Design the back half of a toy robot's head, which turns by hand on the body and is lit from inside. Datum: the neck's axis and the top of the body's collar; the seam with the front half contains the axis.

- Body: bore 23.15, its wall's underside 3.7 below datum. Sprung tongues press up on the neck's end, 8 below. At 55° each way, flat stops outside radius 13.9, 4 to 6 below, stand 9.15 from the head's mid plane.
- Front half: 44.6 wide at 12.4 up, ears out to 30.5. Its 4.8 bosses pass the seam by 1, at ±16.6, 6.8 up, for 2.2 × 8 screws.
- Dome: 21.4 across, flange 23.8 × 1 from 18.2 up.
- Ear lenses: 7 across, axis 10 up, flanges 8 × 1 from 28.5 out.
- Bulb: base 6 × 6, two 1.3 leads leaving through the neck.

It must survive drops from 0.85 m at 250 g. 100,000 a year.

Dome and ear lenses have to be caught as the two halves close, so this half is moulded in ABS and parted at the seam, with a 1.6 mm wall that takes knocks. Half-grooves 0.2 mm wider than the flanges trap dome and ear lenses without glue.

The neck is a half tube of 23 mm outside with a 27 mm flange under the body's wall. It runs on 2 mm below the flange to give the tongues an end to press on. A lug about 18.2 mm wide points backward, so its flanks lie flat on the stops at 55°.

The screws sit in wells with 1.2 mm under their heads, and a shallow seat at the seam takes each front boss as a dowel. The bulb's base is cemented 3.8 mm deep in a tube, slit below for the leads. Two fins in the neck, 1.1 mm apart, squeeze the 1.3 mm leads so that a pull doesn't reach the bulb.

CAD program (CadQuery, mm):

```python
"""Head rear. The back of the head, with the bulb's socket and a clip for its leads in the neck.

z = 0 is the floor under the toy, so the brief's datum, the top of the body's collar, is at z = 98.6; the back is on +y."""

import math
import cadquery as cq

DRAFT = 1  # degrees, on faces that show
RIB_DRAFT = 0.6  # degrees, on ribs, bosses and bores
CONE = 3  # degrees, on the end faces of split bearings
PLAY = 0.1  # a side, between mouldings that nest
LEAD_IN = 0.4  # chamfers where the shells close
CLEAR_D = 2.5
BOSS_D = 4.8
WELL_D = 4.8
SEAT = 1.2  # under a short screw's head
BODY_WALL = 2
BODY_TOP = 96.9
HEAD_WALL = 1.6
COLLAR_TOP = 98.6
HEAD_ROWS = [(98.8, 16, 2), (101.5, 19.4, 2.2), (106, 21.6, 2.5), (111, 22.3, 2.6),
             (114.4, 21.4, 2.5), (117.3, 17.2, 2.2), (119.8, 9.6, 2)]  # z, half width, fullness (2 is round)
NECK_D = 23
NECK_FLANGE = (27, 2)
NECK_LUG = (18.6, 16.2)
NECK_TAIL = 2  # the neck runs on under its flange to meet the body's sprung tongues
DOME_D = 21.4
DOME_TOP = 123.3
DOME_FLANGE, DOME_FLANGE_Z = (23.8, 1), 116.8
EAR_Z, EAR_D, EAR_END, EAR_LENS_D = 108.6, 9.8, 30.5, 7
EAR_FLANGE, EAR_FLANGE_X = (8, 1), 28.5
EAR_SECTIONS = [(17, 13, 100.2, 117.9), (28.2, 10.2, 103.3, 113.9)]  # x, width, foot, head
HEAD_SCREW_X, HEAD_SCREW_Z, HEAD_SPIGOT = 16.6, 105.4, 1
CLIP = (1.2, 4.5)
CLIP_GAP = 1.1
BULB_BASE = (6, 6)
BULB_GRIP = 3.8
HEAD_BULB = (0, 11, 110)
X, Y, Z = "ZX", "ZY", "XZ"  # sketch planes whose upward axis is x, y or z


def about(size, middle=0):
    """The two limits of a size that lies about a middle."""
    return middle - size / 2, middle + size / 2


def turned(points, start=(0, 0, 0), way=Z):
    """A body of revolution from (radius, height) points, standing on start."""
    return cq.Workplane(way, origin=start).polyline(points).close().revolve(360, (0, 0, 0), (0, 1, 0))


def post(start, way, d, length, angle=RIB_DRAFT, lead=0):
    """A round post or hole, d across at its start, that narrows by angle; lead chamfers its far end."""
    end = d / 2 - length * slope(angle)
    tip = [(end, length - lead), (end - lead, length)] if lead else [(end, length)]
    return turned([(0, 0), (d / 2, 0), *tip, (0, length)], start, way)


def lead_clip(origin, height):
    """Two fins that stand on an x-z plane and point forward; leads are pressed in between them, along z."""
    x = (CLIP_GAP + CLIP[0]) / 2
    return (cq.Workplane("XZ", origin=origin)
            .pushPoints([(x, 0), (-x, 0)])
            .rect(*CLIP)
            .extrude(height, taper=RIB_DRAFT))


def both(shape):
    """A feature and its mirror image on the robot's other side."""
    return shape.mirror("YZ", union=True)


def slope(angle):
    """Rise over run."""
    return math.tan(math.radians(angle))


def bulb_socket(at, back):
    """A slit tube along y that a bulb's base is cemented in; its own insulated leads leave by the slit."""
    x, y, z = at[0], at[1] - BULB_GRIP, at[2]
    mouth, r = (x, y, z), BULB_BASE[0] / 2 + PLAY
    bore = turned([(0, 0), (r + 0.4, 0), (r, 0.4), (r, BULB_GRIP), (r - 0.6, BULB_GRIP), (r - 1, 30), (0, 30)], mouth, Y)
    slit = cq.Workplane("XZ", origin=(0, y, z - 3)).rect(3.8, 6).extrude(-30, taper=RIB_DRAFT)
    return post(mouth, Y, BULB_BASE[0] + 2.6, back - y, -RIB_DRAFT).cut(bore).cut(slit)


NECK_Z = (BODY_TOP - BODY_WALL + COLLAR_TOP) / 2
NECK_SHOULDER = BODY_TOP - BODY_WALL - 0.3  # the upper face of the neck's flange
NECK_FOOT = NECK_SHOULDER - NECK_FLANGE[1]
NECK_END = NECK_FOOT - NECK_TAIL


def lug_width():
    """The room between the flanks of the neck's lug, which points backward."""
    return cq.Workplane("XZ", origin=(0, 0, NECK_FOOT)).rect(NECK_LUG[0], 10).extrude(-20, taper=DRAFT)


def head_section(z, half, fullness):
    """A level outline between a circle and a square."""
    turns = [math.radians(90 + 10 * k) for k in range(36)]
    reach = [half / (abs(math.cos(t)) ** fullness + abs(math.sin(t)) ** fullness) ** (1 / fullness) for t in turns]
    points = [cq.Vector(r * math.cos(t), r * math.sin(t), z) for r, t in zip(reach, turns)]
    return cq.Wire.assembleEdges([cq.Edge.makeSpline(points, periodic=True)])


def head_form(inward=0):
    """Bowl, crown and ear pods as one solid, with its faces moved inward."""
    curve = cq.Edge.makeSpline([cq.Vector(half, z, fullness) for z, half, fullness in HEAD_ROWS])
    rows = []
    for k in range(15):
        point, tangent = curve.positionAt(k / 14), curve.tangentAt(k / 14)
        rows.append(head_section(point.y + tangent.x * inward, point.x - tangent.y * inward, point.z))
    sections = []
    for x, width, foot, head in EAR_SECTIONS:
        x, foot, head, y = x - inward * (x > 20), foot + inward, head - inward, width / 2 - inward
        section = cq.Wire.makePolygon(
            [cq.Vector(x, *p) for p in [(0, foot), (y, foot + 0.5), (y, head - 0.9),
                                        (0, head), (-y, head - 0.9), (-y, foot + 0.5)]], close=True)
        sections.append(section.fillet2D(1, [v for v in section.Vertices() if abs(v.Y) > 0.1]))
    ear = cq.Workplane(obj=cq.Solid.makeLoft(sections, True))
    return cq.Workplane(obj=cq.Solid.makeLoft(rows)).union(both(ear))


def head_room(inward=HEAD_WALL):
    """The hollow of head and neck."""
    ceiling, bore = DOME_FLANGE_Z - 1.1, NECK_D / 2 - inward
    return (head_form(inward)
            .intersect(turned([(0, 100.3), (bore, 100.3), (30, 101.3), (30, ceiling - 0.8), (8, ceiling + 0.1), (0, ceiling + 0.1)]))
            .union(post((0, 0, NECK_END), Z, 2 * bore, 14, 0)))


def dome_seat():
    """The opening for the dome, with the groove for its flange."""
    r, groove = DOME_D / 2 + PLAY, DOME_FLANGE[0] / 2 + PLAY
    low, high = about(DOME_FLANGE[1] + 2 * PLAY, DOME_FLANGE_Z + DOME_FLANGE[1] / 2)
    return turned([(0, 112), (r, 112), (r, low - 0.05), (groove, low), (groove, high), (r, high + 0.05), (r, DOME_TOP), (0, DOME_TOP)])


def ear_seat():
    """The opening for the left ear lens, with the groove for its flange."""
    r, groove = EAR_LENS_D / 2 + PLAY, EAR_FLANGE[0] / 2 + PLAY
    near, far = about(EAR_FLANGE[1] + 2 * PLAY, EAR_FLANGE_X + EAR_FLANGE[1] / 2)
    return turned([(0, 24), (r - 0.7, 24), (r - 0.7, near), (groove, near), (groove, far), (r, far), (r, 33), (0, 33)], (0, 0, EAR_Z), X)


def head_shell():
    """Both halves of the head in one, before they are parted."""
    flange, neck, bore, foot = NECK_FLANGE[0] / 2, NECK_D / 2, NECK_D / 2 - HEAD_WALL, HEAD_ROWS[0][0] + 0.05
    return (head_form()
            .union(both(post((EAR_END - 3, 0, EAR_Z), X, EAR_D, 3, DRAFT, 0.4)))
            .cut(turned([(0, foot - 1), (20, foot - 1), (20, foot + (20 - neck) * slope(CONE)), (neck, foot), (0, foot)]))
            .union(turned([(0, NECK_FOOT), (bore, NECK_FOOT), (flange, NECK_FOOT + (flange - bore) * slope(CONE)), (flange, NECK_SHOULDER),
                           (neck, NECK_SHOULDER + (flange - neck) * slope(CONE)), (neck, foot + 0.5), (0, foot + 0.5)]))
            .union(turned([(0, NECK_END), (bore, NECK_END), (neck - LEAD_IN, NECK_END + (HEAD_WALL - LEAD_IN) * slope(CONE)),
                           (neck, NECK_END + LEAD_IN), (neck, NECK_SHOULDER), (0, NECK_SHOULDER)]))  # the end that the tongues press on
            .cut(head_room())
            .cut(dome_seat())
            .cut(both(ear_seat())))


def head_bosses(d):
    """Two bosses from the seam to the wall."""
    return (both(post((HEAD_SCREW_X, 0, HEAD_SCREW_Z), Y, d, 22, -RIB_DRAFT))
            .intersect(head_form(HEAD_WALL / 2)))


def head_screw_hole():
    """From the seam to the back: the seat of the front half's boss, the screw's hole, and its well."""
    seat, well = BOSS_D / 2 + PLAY, HEAD_SPIGOT + SEAT
    return turned([(0, 0), (seat + 0.1, 0), (seat, HEAD_SPIGOT), (CLEAR_D / 2, HEAD_SPIGOT), (CLEAR_D / 2, well),
                   (WELL_D / 2 - 0.1, well), (WELL_D / 2 + 0.15, 22), (0, 22)], (HEAD_SCREW_X, 0, HEAD_SCREW_Z), Y)


# lug that meets the neck's stops
root = NECK_FLANGE[0] / 2 - 0.5
lug = turned([(root, NECK_FOOT + 0.25), (NECK_LUG[1], NECK_FOOT + 0.35),
              (NECK_LUG[1], NECK_SHOULDER - 0.35), (root, NECK_SHOULDER - 0.1)]).intersect(lug_width())

socket = bulb_socket(HEAD_BULB, 24).intersect(head_form(HEAD_WALL / 2))

back = cq.Workplane(origin=(0, 0, 80)).box(80, 40, 60, centered=(True, False, False))

result = (head_shell()
          .intersect(back)
          .union(head_bosses(WELL_D + 2.2))
          .cut(both(head_screw_hole()))
          .union(lug)
          .union(socket)
          .union(lead_clip((0, NECK_D / 2 - HEAD_WALL + 0.3, NECK_Z), 5)))
```
